This part bolts a servo motor to its machine and carries the shaft's locating bearing. The datum is the centre of the mounting face; depths run rearward. Seen from the rear, x runs right and y up.

- **Machine:** a bore for a 110 j6 pilot, at least 3 mm deep; four M8 bolts on a 130 mm circle at 45°. A pulley runs right up to the datum plane.
- **Bearing:** 25 × 52 × 15, from 7.7 to 22.7 mm, held from the front by a bevelled 52 × 2 retaining ring. A 25 × 52 × 5 shaft seal may be added before it.
- **Motor housing:** joint face at 12 mm, bore 104 mm. M4 threads at (±52, ±30.5) and (±30.5, ±52), for 16 mm socket screws put in from the front. A 3 mm dowel stands 3 mm out at (15, −53.5). A 101 × 1.5 mm O-ring on this part seals the bore.
- **Behind the hub:** the rotor starts at 27.7 mm. The live coil ends start at 27.1 mm at radius 28.9 mm, and slope forward at 45° to 24.7 mm at radius 31.2 mm, then more gently to 21.6 mm at radius 42.9 mm.

The bearing load is 987 N radial and the reaction torque 27.1 Nm. Our lathe holds a 0.023 mm band on the pilot. We make 12,000 a year, painted, for indoor use.

At 12,000 a year a die casting in A380 pays, with 0.5 mm of stock where it is turned; in the bearing bore the draft makes that 0.4 to 1.1 mm. The pilot, mounting face and bearing seat are turned in one chucking, so they run true to each other.

The flange is 114 mm square and 12 mm thick. Eight edge notches, 7 mm deep, sink the 4 mm screw heads 3 mm below the mounting face and leave 5 mm under them.

A solid disc would cast badly, so a pocket between the 62 mm hub and the pilot ring leaves a 3.5 mm web. Four bridges, 24 mm wide, tie hub to ring near the bolts and give the ejectors a place to push. They are hollowed from behind to keep walls thin.

The hub face stands 0.5 mm back, clear of the pulley. Behind it come the seal recess, the ring groove and the 52.02 mm seat. The pilot is held to +0.013/−0.010, which is 0.001 mm outside j6 at the loose end.

The model, in CadQuery:

```python
"""Front shield."""

import math
import cadquery as cq

FRAME, FLANGE_T, FLANGE_R = 114, 12, 4
HALF = FRAME / 2
PILOT_D, PILOT_H = 110, 2.7
BOLT_CIRCLE, BOLT_HOLE_D = 130, 10
NOTCH_DEPTH = 7
NOTCH = [(HALF + 2, 17), (53.5, 19.5, 3), (48, 29.2, 3), (41.5, 37, 1.2), (HALF + 2, 37)]
STOCK = 0.5
CORE_DRAFT = 3
CAST_R = 1.5
LEAD_IN, SPIGOT_PLAY = 0.5, 0.04
GLAND_W = 2
GLAND_DEPTH = 1.15
DRILL_POINT = 140
DOWEL_HOLE_D = 3.1
DOWEL_HOLE_DEPTH = 4
FRONT_BORE = 104
TIE_OUT = 52
TIE_ALONG = 30.5
TIE_HOLE_D = 4.5
FRONT_TIES = [(i * a, k * b) for a, b in ((TIE_OUT, TIE_ALONG), (TIE_ALONG, TIE_OUT)) for i in (1, -1) for k in (1, -1)]
FRONT_DOWEL = (15, -53.5)
FRONT_BEARING = (25, 52, 15)
FRONT_BEARING_AT = 7.7
BEARING_PLAY = 0.02
RING_BEVEL, RING_PLAY = 15, 0.3  # the bevelled retaining ring wedges the bearing tight, and takes up 0.25 of tolerance; its groove runs on under the bearing
BORE_RING_T = 2
BORE_BEVEL_D = 51
BORE_GROOVE_D = 56
FRONT_HUB_D, FRONT_HUB_AT, FRONT_LIP_D = 62, 0.5, 46  # the hub stands back from the shaft's shoulder, clear of a pulley
FRONT_HUB_END, FRONT_HUB_CHAMFER = 24.4, 3.2  # keeps 3.6 of air to the coil ends
PILOT_WALL, FRONT_WEB_T, INNER_RIB_W, INNER_RIB_H = 3.5, 3.5, 3, 3
BRIDGE_AT, BRIDGE_W, BRIDGE_WALL, BRIDGE_ROOM, EJECTOR_D, EJECTOR_R, EJECTOR_ANGLE = 1.5, 24, 3, (34, 44), 6, 41, 8
BRIDGE_SLOT_R, BRIDGE_SLOT_W = 49.3, 3.8  # cores out the thick corner at the outer end of each bridge
SPIGOT_L, SPIGOT_WALL, GLAND_FROM = 4.5, 2.8, 1
YOKE_R = 44


def polar(radius, angle):
    return radius * math.cos(math.radians(angle)), radius * math.sin(math.radians(angle))


def lean(length, angle):
    return length * math.tan(math.radians(angle))


def turned(point, angle):
    """A corner (x, y) or (x, y, radius), turned about the origin."""
    c, s = polar(1, angle)
    return (point[0] * c - point[1] * s, point[0] * s + point[1] * c, *point[2:])


def both_sides(corners):
    """The corners of the +x side, and their mirror images."""
    return [*corners, *((-c[0], *c[1:]) for c in reversed(corners))]


def outline(corners):
    """A closed sketch through corners (x, y) or (x, y, radius)."""
    if sum(a[0] * b[1] - a[1] * b[0] for a, b in zip(corners, [*corners[1:], corners[0]])) < 0:
        corners = corners[::-1]
    sketch = cq.Sketch().polygon([c[:2] for c in (*corners, corners[0])])
    for x, y, radius in (c for c in corners if len(c) > 2):
        sketch = sketch.reset().vertices(cq.selectors.NearestToPointSelector((x, y, 0))).fillet(radius)
    return sketch.reset()


def section(corners):
    """Half a section (radius, z), to be revolved about z."""
    return cq.Workplane("XZ").placeSketch(outline(corners))


def ruled(low, low_z, high, high_z):
    """A ruled loft between two sketches, each at its own height."""
    sketches = [s.moved(cq.Location(cq.Vector(0, 0, z))) for s, z in ((low, low_z), (high, high_z))]
    return cq.Workplane("XY").placeSketch(*sketches).loft(ruled=True)


def four(part, start=0):
    """Four of a part, a quarter turn apart about z, the first turned by start."""
    parts = cq.Workplane("XY")
    for angle in range(start, start + 360, 90):
        parts = parts.union(part.rotate((0, 0, 0), (0, 0, 1), angle))
    return parts


def drilled(d, depth):
    """The room that a drill of d takes below z = 0."""
    return section([(0, 0), (d / 2, 0), (d / 2, -depth), (0, -depth - lean(d / 2, 90 - DRILL_POINT / 2))]).revolve()


def spigot(d, way):
    """The turned wall of a spigot for a bore of d, with its gland and lead-in: (radius, z) from its shoulder at z = 0."""
    r, floor = (d - SPIGOT_PLAY) / 2, d / 2 - GLAND_DEPTH
    wall = [(r, 0), (r, GLAND_FROM), (floor, GLAND_FROM), (floor, GLAND_FROM + GLAND_W), (r, GLAND_FROM + GLAND_W), (r, SPIGOT_L - LEAD_IN), (r - LEAD_IN, SPIGOT_L)]
    return [(a, way * z) for a, z in wall]


def rib(width, height, start, end, foot, way=1):
    """A drafted rib along x from start to end that stands on z = foot, toward way."""
    root = width / 2 + lean(height, CORE_DRAFT)
    corners = [(root + 1.5, foot - way), (root + 1.5, foot - way * 0.2), (root, foot, 1), (width / 2, foot + way * height, 0.8)]
    return cq.Workplane("YZ", origin=(start, 0, 0)).placeSketch(outline(both_sides(corners))).extrude(end - start)


def notch_corners(wider):
    """One screw notch of the flange, grown by the draft."""
    ways = [(0, -1.1), (-0.6, -0.85), (-0.85, -0.55), (-2.1, 1), (0, 1)]
    return [(c[0] + wider * i, c[1] + wider * k, *c[2:]) for c, (i, k) in zip(NOTCH, ways)]


def bridge_rooms():
    """Hollow the four bridges of the front shield from behind."""
    inner, outer = BRIDGE_ROOM
    room = (
        cq.Workplane("XY", origin=((inner + outer) / 2, 0, FLANGE_T))
        .placeSketch(cq.Sketch().rect(outer - inner, BRIDGE_W - 2 * BRIDGE_WALL).vertices().fillet(2).reset())
        .extrude(BRIDGE_AT + BRIDGE_WALL - FLANGE_T, taper=CORE_DRAFT + 1)
        .edges("<Z")
        .fillet(1)
    )
    return four(room, 45)


def slot_wire(z, w):
    """The outline of a curved slot at height z, w to each side of its centre line."""
    r, a = BRIDGE_SLOT_R, EJECTOR_ANGLE
    return (
        cq.Workplane("XY", origin=(0, 0, z))
        .moveTo(*polar(r + w, -a))
        .threePointArc((r + w, 0), polar(r + w, a))
        .threePointArc(turned((r, w), a), polar(r - w, a))
        .threePointArc((r - w, 0), polar(r - w, -a))
        .threePointArc(turned((r, -w), -a), polar(r + w, -a))
        .close()
        .val()
    )


def bridge_slots(height):
    """The curved slots at the outer ends of the bridges, drafted."""
    w = BRIDGE_SLOT_W / 2
    wires = [slot_wire(BRIDGE_AT, w), slot_wire(BRIDGE_AT + height, w - lean(height, CORE_DRAFT - 0.5))]
    return four(cq.Workplane(obj=cq.Solid.makeLoft(wires, True)), 45)


def front_shield_casting():
    face, back, nose, tip = -STOCK, FLANGE_T + STOCK, -PILOT_H - STOCK, FLANGE_T + SPIGOT_L + STOCK
    floor, seat = FLANGE_T - FRONT_WEB_T, FRONT_BEARING_AT + FRONT_BEARING[2] - STOCK
    pilot, hub, ring = PILOT_D / 2 + STOCK, FRONT_HUB_D / 2, PILOT_D / 2 - PILOT_WALL
    outer, inner, bore = FRONT_BORE / 2 + STOCK, FRONT_BORE / 2 - SPIGOT_WALL, FRONT_BEARING[1] / 2 - 0.25
    pocket, hub_face = lean(floor - nose, CORE_DRAFT), FRONT_HUB_AT - STOCK
    hub_end = [(hub - 1.4, FRONT_HUB_END - FRONT_HUB_CHAMFER, 1), (hub - 1.4 - FRONT_HUB_CHAMFER, FRONT_HUB_END, 1)]

    sides = [FRAME - 2 * lean(back - z, 1) for z in (face, back)]
    low, high = (cq.Sketch().rect(side, side).vertices().fillet(FLANGE_R).reset() for side in sides)
    shield = (
        ruled(low, face, high, back)
        .union(section([(0, nose), (pilot - 0.1, nose), (pilot, face), (0, face)]).revolve())
        .union(section([(0, back), (outer, back), (outer - 0.2, tip), (0, tip)]).revolve())
        .cut(section([(0, FLANGE_T), (inner - 0.3, FLANGE_T, CAST_R), (inner, tip), (0, tip)]).revolve())
        .union(section([(0, floor + 1), (hub + 2, floor + 1), (hub + 2, FLANGE_T), (hub - 0.8, FLANGE_T, CAST_R), *hub_end, (0, FRONT_HUB_END)]).revolve())
    )

    # pocket between hub and pilot ring, with four wide bridges on which the ejectors bear, and four ribs behind the web
    ejectors = [polar(EJECTOR_R, angle + side * EJECTOR_ANGLE) for angle in range(45, 360, 90) for side in (1, -1)]
    shield = (
        shield.cut(section([(0, nose), (0, hub_face), (hub, hub_face), (hub + pocket, floor, CAST_R), (ring - pocket, floor, CAST_R), (ring, nose)]).revolve())
        .union(four(rib(BRIDGE_W, floor - BRIDGE_AT, hub - 4, ring + 0.5, floor, -1), 45))
        .cut(bridge_rooms())
        .cut(bridge_slots(floor - BRIDGE_AT))
        .cut(cq.Workplane("XY", origin=(0, 0, BRIDGE_AT)).pushPoints(ejectors).circle(EJECTOR_D / 2).extrude(0.3, both=True))
        .union(four(rib(INNER_RIB_W, INNER_RIB_H, hub - 2, inner + 1, FLANGE_T)))
        .cut(section([(0, nose), (bore, nose), (bore - lean(seat - nose, 2), seat, 1), (FRONT_LIP_D / 2, seat), (FRONT_LIP_D / 2 + 0.2, FRONT_HUB_END), (0, FRONT_HUB_END)]).revolve())
    )

    notch = ruled(outline(notch_corners(lean(NOTCH_DEPTH - face, 2))), face, outline(notch_corners(0)), NOTCH_DEPTH)
    shield = shield.cut(four(notch)).cut(four(notch.mirror("XZ")))

    bolt = cq.Vector(BOLT_CIRCLE / 2, 0, face)
    cored = cq.Solid.makeCone(BOLT_HOLE_D / 2 - 0.25, BOLT_HOLE_D / 2 - 0.25 - lean(back - face, CORE_DRAFT), back - face, bolt)
    lead_in = cq.Solid.makeCone(BOLT_HOLE_D / 2 + LEAD_IN + STOCK, BOLT_HOLE_D / 2 - 1, 1 + LEAD_IN + STOCK, bolt)
    return shield.cut(four(cq.Workplane(obj=cored), 45)).cut(four(cq.Workplane(obj=lead_in), 45))


def ring_groove(seat_d, floor_d, bevel_d, thickness):
    """The groove (radius, z) of a bevelled ring before the front bearing, from its sloping wall round to its square one."""
    wall = [(d / 2, FRONT_BEARING_AT - thickness + lean(abs(d - bevel_d) / 2, RING_BEVEL)) for d in (seat_d, floor_d)]
    return [*wall, *((d / 2, FRONT_BEARING_AT + RING_PLAY) for d in (floor_d, seat_d))]


def front_seat():
    """The turned bore (radius, z): recess for the optional narrow shaft seal 25 x 52 x 5, ring groove, bearing seat."""
    d = FRONT_BEARING[1] + BEARING_PLAY
    return [(d / 2 + LEAD_IN, FRONT_HUB_AT), (d / 2, FRONT_HUB_AT + LEAD_IN), *ring_groove(d, BORE_GROOVE_D, BORE_BEVEL_D, BORE_RING_T), (d / 2, FRONT_BEARING_AT + FRONT_BEARING[2])]


far, seat, tip = FRAME, FRONT_BEARING_AT + FRONT_BEARING[2], FLANGE_T + SPIGOT_L
front = [(FRONT_HUB_D / 2 + 1, FRONT_HUB_AT), (FRONT_HUB_D / 2 + 1, -PILOT_H), (PILOT_D / 2 - LEAD_IN, -PILOT_H), (PILOT_D / 2, LEAD_IN - PILOT_H), (PILOT_D / 2, 0), (far, 0)]
back = [(r, FLANGE_T + z) for r, z in spigot(FRONT_BORE, 1)]
shield = (
    front_shield_casting()
    .cut(section([(0, -FLANGE_T), (0, seat), *reversed(front_seat()), *front, (far, -FLANGE_T)]).revolve())
    .cut(section([(far, FLANGE_T), *back, (YOKE_R, tip), (YOKE_R, tip + 2), (far, tip + 2)]).revolve())
    .cut(cq.Workplane("XY").polarArray(BOLT_CIRCLE / 2, 45, 360, 4).circle(BOLT_HOLE_D / 2).extrude(far, both=True))
    .cut(cq.Workplane("XY").pushPoints(FRONT_TIES).circle(TIE_HOLE_D / 2).extrude(far, both=True))
    .cut(drilled(DOWEL_HOLE_D, DOWEL_HOLE_DEPTH).translate((*FRONT_DOWEL, FLANGE_T)))
)

result = shield
```
